- Joins the output of the elbow gear to the forearm's casting, in a robot arm built 800 times a year.
- Datum: end face of the casting's port; depths go into it.
- Port: bore 109 mm, 16 mm deep, narrowing to 108 mm over the last 4.5 mm for an O-ring. Twenty M4 × 10 countersunk screws enter radially at 6.2 mm depth, heads on a 116.4 mm circle. A notch 3.05 mm wide, 5.5 mm deep, midway between two screws, sets the angle. The floor is open within 43 mm of the axis.
- Gear output: an 85 mm ring whose front face lies 8.5 mm deep, with sixteen M4 threads on a 77 mm circle and a 3.2 mm pin hole midway between two of them.
- A cable tube with a 19.04 mm nose is pressed in on the axis. A 2 mm pin at 11.3 mm radius, opposite the notch, keys its collar.
- The gear's fixed housing begins 0.5 mm outside the port, with a bore of 110.1 mm. Twelve screw heads in it, on a 102 mm circle, end 2.5 mm from the port's face. The flange must turn clear of both.
- Peak moment 204 N m, in any direction. Grease on the gear side must stay in; an O-ring of 67 mm bore in the gear's front face, inside its screws, seals on this part.

A tilt here is multiplied along the whole forearm, so stiffness decides. Steel is three times as stiff as aluminium at the same thickness, and a turned ring with a plate across it is the simplest stiff form.

The gear's ring sinks into a pocket of 85.03 mm, which centres it. Its screws pass a 6 mm plate, and only 4 mm separate their circle from the pocket's wall, so the plate hardly bends. Heads go on the far side, where the port leaves them room.

The outside is 108.95 mm, 0.025 mm clear all round, so little preload is lost in closing the casting. At 204 N m the most loaded radial screw carries 2 × 204 / (20 × 0.0545) = 374 N. Its thread is 7.4 mm deep and blind: 2.8 mm of steel remain behind the drill's point.

The O-ring's groove is near the tip, in a narrower land that passes the port's screw holes untouched. Pressed pins set the angle to port, gear and tube.

CAD program (build123d, mm):

```python
"""Elbow output flange. z = 0 is the port's end face, and z points out of the port, so depths are negative."""

from dataclasses import dataclass, replace
from functools import cache
from math import cos, hypot, radians, sin, tan
from build123d import *

SEAM = 0.5  # gap between a port and the link that it carries
FIT = 0.015  # radial play of a pilot in a turned bore, off the shaft
MILLED_FIT = 0.05  # radial play in a milled bore
LEAD = 0.5  # lead-in chamfer
PITCH = {2: 0.4, 2.5: 0.45, 3: 0.5, 4: 0.7, 5: 0.8, 6: 1, 12: 1}
CLEARANCE = {2: 2.4, 2.5: 2.9, 3: 3.4, 4: 4.5, 5: 5.5, 6: 6.6, 8: 9}
CAP_HEAD = {2: 3.8, 2.5: 4.5, 3: 5.5, 4: 7, 5: 8.5, 8: 13}
DRILL_POINT = 140


@dataclass(frozen=True)
class Port:
    """A bored neck that takes a spigot. A ring of countersunk radial screws holds it, and a rubber band hides them."""
    radius: float  # over the band
    band: float  # width of the band
    skin: float  # depth of the neck under the band
    bore: float  # radius
    depth: float
    screw: int
    length: int
    count: int
    row: float  # distance of the screws from the end of the neck
    floor: float = 4  # width of the floor on which the spigot stops
    play: float = 0.025  # of the spigot, on the radius: so little that the screws spend their preload on friction, not on closing the neck

    neck = property(lambda p: p.radius - p.skin)
    throat = property(lambda p: p.bore - p.floor)
    spigot = property(lambda p: p.bore - p.play)
    land = property(lambda p: p.bore - SEAL_STEP)  # the O-ring seals in this narrower end of the bore, and passes the screw holes untouched
    land_z = property(lambda p: SEAL_LAND - p.depth)
    tip = property(lambda p: p.land - MILLED_FIT)  # the spigot's end, which carries the O-ring
    tip_z = property(lambda p: p.land_z + 0.3)
    screw_z = property(lambda p: -p.row)
    screw_r = property(lambda p: p.neck - 0.1 - p.screw / 20)  # the head lies just under the neck's crown
    angles = property(lambda p: [360 / p.count * (k + 0.5) for k in range(p.count)])


ELBOW_PORT = Port(radius=59.5, band=12, skin=1, bore=54.5, depth=16, screw=4, length=10, count=20, row=6.2)
ARM_PORT = replace(ELBOW_PORT, radius=55.5, bore=50.5, depth=19)
PIN_D, PIN_LENGTH, PIN_Z = 3, 6, -3  # clocking pin of every spigot
PIN_PROUD, PIN_SEAT = 2, 2.98  # its seat is reamed under size
GROOVE_WIDTH = 2
GROOVE_DEPTH = 1.2
GROOVE_LAND = 1.5
SEAL_STEP, SEAL_LAND, SEAL_LEAD = 0.5, 4.5, 30  # the O-ring's land in the bore, and the angle that leads the ring in
SEAL_RAMP = SEAL_STEP / tan(radians(SEAL_LEAD))


@dataclass(frozen=True)
class Barrel:
    """A barrel along z, with its mouth at -z and a side port toward +x; the origin lies on the port's axis."""
    mouth: float
    mouth_r: float
    belly_r: float
    rim: float  # where the barrel ends in the crown
    rim_r: float
    wall: float
    port: Port
    port_end: float
    blend: tuple  # how far the port runs out toward the rim and toward the mouth
    crown_r: float
    crown: float  # rise of the crown over the rim
    recess: float  # half the width of the rounded square in the crown
    cut: float = 0  # height of the cap's slanted edge on the axis
    slant: float = 0

    top = property(lambda s: s.rim + s.crown)

    def radius(self, z):
        low, high = (self.mouth_r - self.belly_r) / self.mouth, (self.rim_r - self.belly_r) / self.rim
        bow = (low + high) / (self.mouth + self.rim)
        return self.belly_r + (high - bow * self.rim) * z + bow * z * z


ELBOW_SHELL = Barrel(mouth=68, mouth_r=59.5, belly_r=60, rim=72, rim_r=56.5, wall=4.5, port=ARM_PORT, port_end=80,
                    blend=(8, 11), crown_r=46, crown=3.5, recess=38, cut=40, slant=24)
POWER_WIRE = 2.9
WRIST_WIRE = 2.1
SIGNAL_LEAD = 2


def bend(d):
    """The radius to which a lead is bent."""
    return 3 * d + 0.25


@dataclass(frozen=True)
class Deck:
    """The read head, the board and the cable bracket that a drive's encoder housing carries."""
    name: str  # of the board
    size: str  # of read head, gap pad and bracket
    posts: float  # radius of the board's standoffs
    board: float  # radius of the drive board
    way: float  # radius of the hole in board and bracket, which a harness plug passes
    leads: float  # radius at which the leads rise past the board's edge
    head: tuple  # inner and outer radius of the encoder's read head
    head_screws: float
    rings: tuple  # outer radius of the motor's and the output's encoder ring
    wells: float  # radius of the cap's screws
    pad: tuple  # radius, width and length of the gap pad under the half bridges
    motor: tuple  # the motor's connector and wire
    tube: tuple  # connector and wire of the 48 V pair in the tube, and the radius of its socket and the bus socket
    port: tuple  # connector and wire of the pair in the port, and the place of the bus socket
    side_entry: float = 0  # where the port's socket begins, if it lies flat under a low cap

    motor_socket = property(lambda d: d.leads - 2 * bend(d.motor[1]))
    port_socket = property(lambda d: d.leads - 2 * bend(d.port[1]))
    signal_sockets = property(lambda d: d.leads - 2 * bend(SIGNAL_LEAD))
    sensor_socket = property(lambda d: d.signal_sockets + 3)


LARGE_DECK = Deck("Large", "Large", posts=39.5, board=53, way=10, leads=56, head=(16.5, 31), head_screws=25, rings=(26, 20), wells=27, pad=(26, 15, 42),
                  motor=("Large motor", 2.6), tube=("Harness", POWER_WIRE, 21, 33), port=("Harness", POWER_WIRE, (27, 0)))
ELBOW_DECK = replace(LARGE_DECK, name="Elbow", board=45, leads=48, pad=(24.5, 15, 42),
                     motor=("Small motor", 2.1), tube=("Wrist harness", WRIST_WIRE, 22, 32), port=("Harness", POWER_WIRE, (33, 16)), side_entry=15)
SET_SCREW_ANGLE = 180
BRACKET = 3
BOARD = 1.6
CUP_WALL = 3
CUP_ROOF = 4
BOSS = 4
CLIP = (0.8, 5)
TUBE_PIN = (2, 4)
BEARING_WIDTH = 7
FRONT_SINK = 2.5
TUBE_SEAL_WIDTH = 5
CAM_FACE = 2
ENCODER_ROOM = 11
ENCODER_RING, ENCODER_GAP, TUBE_NOSE = 4, 0.5, 3  # the nose stands out of the output flange
OUTPUT_SCREWS = 16
BRAKE_PLAY = 0.08  # round the hub on which the brake's disc slides


@dataclass(frozen=True)
class Joint:
    """One size of drive, along the z of its shell. Names that end in _z are heights in the shell."""
    name: str
    shell: Barrel
    output: Port  # the port that its output flange enters
    deck: Deck
    reducer: tuple  # radius and length of the hat-type unit
    spline: tuple  # outer radius, pitch radius and length of its rigid spline
    race: tuple  # radius of its crossed rollers, and where their outer ring begins
    ring_screws: tuple  # radius, size, length: reducer to housing
    output_screws: tuple  # radius, size, length: output flange to rigid spline
    wave_screws: tuple  # radius, size, length: wave generator to shaft
    brake_screws: tuple  # radius, size, length
    face_seals: tuple  # bore of the O-rings in the reducer's two faces
    sink: float  # of the rigid spline in the output flange
    plate: float  # thickness of the output flange under it
    ledge: tuple  # inner radius and thickness of the housing's ledge
    casing: tuple  # radius, and thickness of its flange
    stator: tuple  # outer radius, inner radius, stack, end winding, rim
    poles: tuple  # slots and magnets
    rotor_r: float  # bore of the magnet ring
    front: tuple  # radii of the front bearing
    rear: tuple  # radii of the rear bearing
    washer: tuple  # inner radius, thickness and height of the wave washer
    rear_flange: float  # thickness
    lead_hole: tuple  # radius and size of the motor lead's way
    brake: tuple  # radius, length, and depth of the flats that drive its disc
    cup_screws: tuple  # radius, size, length: encoder housing to rear flange
    post: int  # height of the bracket's standoffs
    shaft_bore: float  # radius
    tube: tuple  # radius of its seal track, bore, shank and collar
    tube_seal: float  # outer radius
    tail: tuple  # radii of the tube's bearing

    seat = property(lambda j: j.reducer[0] + MILLED_FIT)  # the housing's bore for the reducer
    spline_z = property(lambda j: -j.shell.mouth - j.sink)
    brim_z = property(lambda j: j.spline_z + j.reducer[1])
    floor_z = property(lambda j: j.brim_z + j.casing[1])
    front_top = property(lambda j: j.floor_z - FRONT_SINK)
    front_z = property(lambda j: j.front_top - BEARING_WIDTH)
    ledge_z = property(lambda j: j.floor_z + j.ledge[1])
    stack_z = property(lambda j: j.floor_z + 1 + j.stator[3])
    rear_z = property(lambda j: j.stack_z + j.stator[2] + j.stator[3] + 1)
    brake_z = property(lambda j: j.rear_z + j.rear_flange)
    brake_top = property(lambda j: j.brake_z + j.brake[1])
    ring_z = property(lambda j: j.brake_top + ENCODER_GAP)
    tail_z = property(lambda j: j.ring_z + ENCODER_RING)  # rear end of the motor shaft
    output_ring_z = property(lambda j: j.tail_z + ENCODER_GAP)
    ceiling_z = property(lambda j: j.brake_top + ENCODER_ROOM)
    tail_bearing_z = property(lambda j: j.ceiling_z + ENCODER_GAP)
    roof_z = property(lambda j: j.ceiling_z + CUP_ROOF)
    clip_z = property(lambda j: j.brake_top - 2 if j.deck.side_entry else j.roof_z - CLIP[1] / 2)
    board_z = property(lambda j: j.roof_z + BOSS)
    bracket_z = property(lambda j: j.board_z + BOARD + j.post)
    cap_z = property(lambda j: j.bracket_z + BRACKET)
    mouth_z = property(lambda j: j.spline_z - j.plate - TUBE_NOSE)  # front end of the cable tube
    wave_web = property(lambda j: j.wave_screws[2] - 2 * j.wave_screws[1])
    nose_z = property(lambda j: j.spline_z + CAM_FACE + TUBE_SEAL_WIDTH + 0.5 + j.wave_screws[1] + j.wave_web)  # front end of the motor shaft
    brake_r = property(lambda j: j.brake[0])
    brake_bore = property(lambda j: j.rear[0] - 0.5)
    hub_r = property(lambda j: j.brake_bore - BRAKE_PLAY)  # the shaft under the brake
    flats = property(lambda j: j.hub_r - j.brake[2])
    tail_r = property(lambda j: j.brake_bore - 0.5)
    tube_key = property(lambda j: j.tube[0] + 0.3 + TUBE_PIN[0] / 2)  # radius at which the tube's pin stands
    cup_r = property(lambda j: j.casing[0] - CUP_WALL)  # inside the encoder housing


ELBOW = Joint("Elbow", ELBOW_SHELL, ELBOW_PORT, ELBOW_DECK, reducer=(55, 35), spline=(42.5, 31.8, 14), race=(45, 15),
              ring_screws=(51, 4, 35), output_screws=(38.5, 4, 12), wave_screws=(14.25, 3, 12), brake_screws=(29.5, 3, 20),
              face_seals=(67, 92), sink=9, plate=6, ledge=(47, 9), casing=(46, 7), stator=(42.5, 31.5, 17, 5, 2.2), poles=(18, 20),
              rotor_r=25.5, front=(17.5, 23.5), rear=(15, 21), washer=(17.5, 0.5, 2), rear_flange=11, lead_hole=(37, 7), brake=(33, 15, 0.8),
              cup_screws=(39, 3, 35), post=12, shaft_bore=11, tube=(10, 7, 9.5, 12.5), tube_seal=18, tail=(8.5, 11.5))
DOWN = (Align.CENTER, Align.CENTER, Align.MAX)


def polar(r, angle):
    return r * cos(radians(angle)), r * sin(radians(angle))


def evenly(count, start=0):
    return [start + 360 / count * k for k in range(count)]


def around(r, angles, z=0, down=False):
    """Places on a circle; their z points up, or down."""
    return [Location(Plane((*polar(r, a), z), x_dir=(*polar(1, a), 0), z_dir=(0, 0, -1 if down else 1))) for a in angles]


def radial(r, angles, z):
    """Places on a circle; their z points outward."""
    return [Location(Plane((*polar(r, a), z), x_dir=(0, 0, 1), z_dir=(*polar(1, a), 0))) for a in angles]


def chamfered(corners):
    """A closed outline (r, z); a third number is the chamfer of that corner."""
    points = []
    for k, (r, z, *size) in enumerate(corners):
        if not size:
            points.append((r, z))
            continue
        for other in (corners[k - 1], corners[(k + 1) % len(corners)]):
            share = size[0] / hypot(other[0] - r, other[1] - z)
            points.append((r + (other[0] - r) * share, z + (other[1] - z) * share))
    return points


def half_section(corners):
    with BuildSketch(Plane.XZ) as section:
        with BuildLine():
            Polyline(chamfered(corners), close=True)
        make_face()
    return section.sketch


def turned(corners):
    with BuildPart() as part:
        revolve(half_section(corners), Axis.Z)
    return part.part


def drill_tip(d, angle=DRILL_POINT):
    return d / 2 / tan(radians(angle / 2))


def drilled_depth(d, depth):
    return depth + 1.6 * PITCH[d]


@cache
def tapped_hole(d, depth):
    """A blind thread below z = 0, with the drilled end beyond it."""
    core, end = (d - PITCH[d]) / 2, drilled_depth(d, depth)
    return turned([(0, 0.5), (d / 2, 0.5), (d / 2, -depth), (core, -depth), (core, -end), (0, -end - drill_tip(2 * core))])


@cache
def pin_hole(d, depth):
    """A reamed blind hole below z = 0."""
    core = round(d) / 2 - 0.1
    return turned([(0, 0.5), (d / 2, 0.5), (d / 2, -depth), (core, -depth), (core, -depth - 0.6), (0, -depth - 0.6 - drill_tip(2 * core))])


def spigot_outline(port):
    """A spigot's outside, from its tip up past the O-ring's groove."""
    low, floor = GROOVE_LAND - port.depth, port.land - GROOVE_DEPTH
    return [(port.tip, -port.depth, LEAD), (port.tip, low), (floor, low), (floor, low + GROOVE_WIDTH), (port.tip, low + GROOVE_WIDTH),
            (port.tip, port.tip_z), (port.spigot, port.tip_z + SEAL_RAMP)]


def spigot_thread(port):
    """Depth of the radial threads below the spigot's face."""
    return round(port.spigot - port.screw_r + port.length + 1.6 * PITCH[port.screw], 1)


def spigot_holes(port):
    """Radial threads and the pin's seat."""
    return [place * tapped_hole(port.screw, spigot_thread(port)) for place in radial(port.spigot, port.angles, port.screw_z)] + [
        radial(port.spigot, [0], PIN_Z)[0] * pin_hole(PIN_SEAT, PIN_LENGTH - PIN_PROUD)]


def output_flange_outline(joint, collar=0):
    """z runs from the face of the port that the flange enters."""
    port, seat, top = joint.output, SEAM + collar - joint.sink, SEAM + collar + 1
    heads, hole = joint.output_screws[0] + CAP_HEAD[joint.output_screws[1]] / 2 + 0.5, joint.tube[0] - 0.5
    sleeve = [(port.spigot, SEAM), (port.radius, SEAM, 0.2), (port.radius, collar - port.band), (port.neck, collar - port.band), (port.neck, collar), (port.spigot, collar)] if collar else []
    return [(heads, -port.depth, LEAD), *spigot_outline(port), *sleeve, (port.spigot, top, LEAD), (joint.spline[0] + FIT, top, LEAD),
            (joint.spline[0] + FIT, seat), (hole, seat, 0.3), (hole, seat - joint.plate), (heads, seat - joint.plate)]


def output_pin(joint, z):
    """Where a pin clocks the output flange on the rigid spline, between two screws."""
    return around(joint.output_screws[0], [180 / OUTPUT_SCREWS], z)[0]


def tube_pin(joint, z):
    return around(joint.tube_key, [SET_SCREW_ANGLE], z)[0]


joint = ELBOW
collar = 0

with BuildPart() as part:
    revolve(half_section(output_flange_outline(joint, collar)), Axis.Z)
    with Locations(around(joint.output_screws[0], evenly(OUTPUT_SCREWS), SEAM + collar - joint.sink)):
        Cylinder(CLEARANCE[joint.output_screws[1]] / 2, joint.plate, align=DOWN, mode=Mode.SUBTRACT)
    with Locations(output_pin(joint, SEAM + collar - joint.sink)):
        Cylinder(PIN_SEAT / 2, joint.plate, align=DOWN, mode=Mode.SUBTRACT)
    with Locations(tube_pin(joint, SEAM + collar - joint.sink)):
        Cylinder((TUBE_PIN[0] - PIN_D + PIN_SEAT) / 2, joint.plate, align=DOWN, mode=Mode.SUBTRACT)
    add(spigot_holes(joint.output), mode=Mode.SUBTRACT)

result = part.part
```
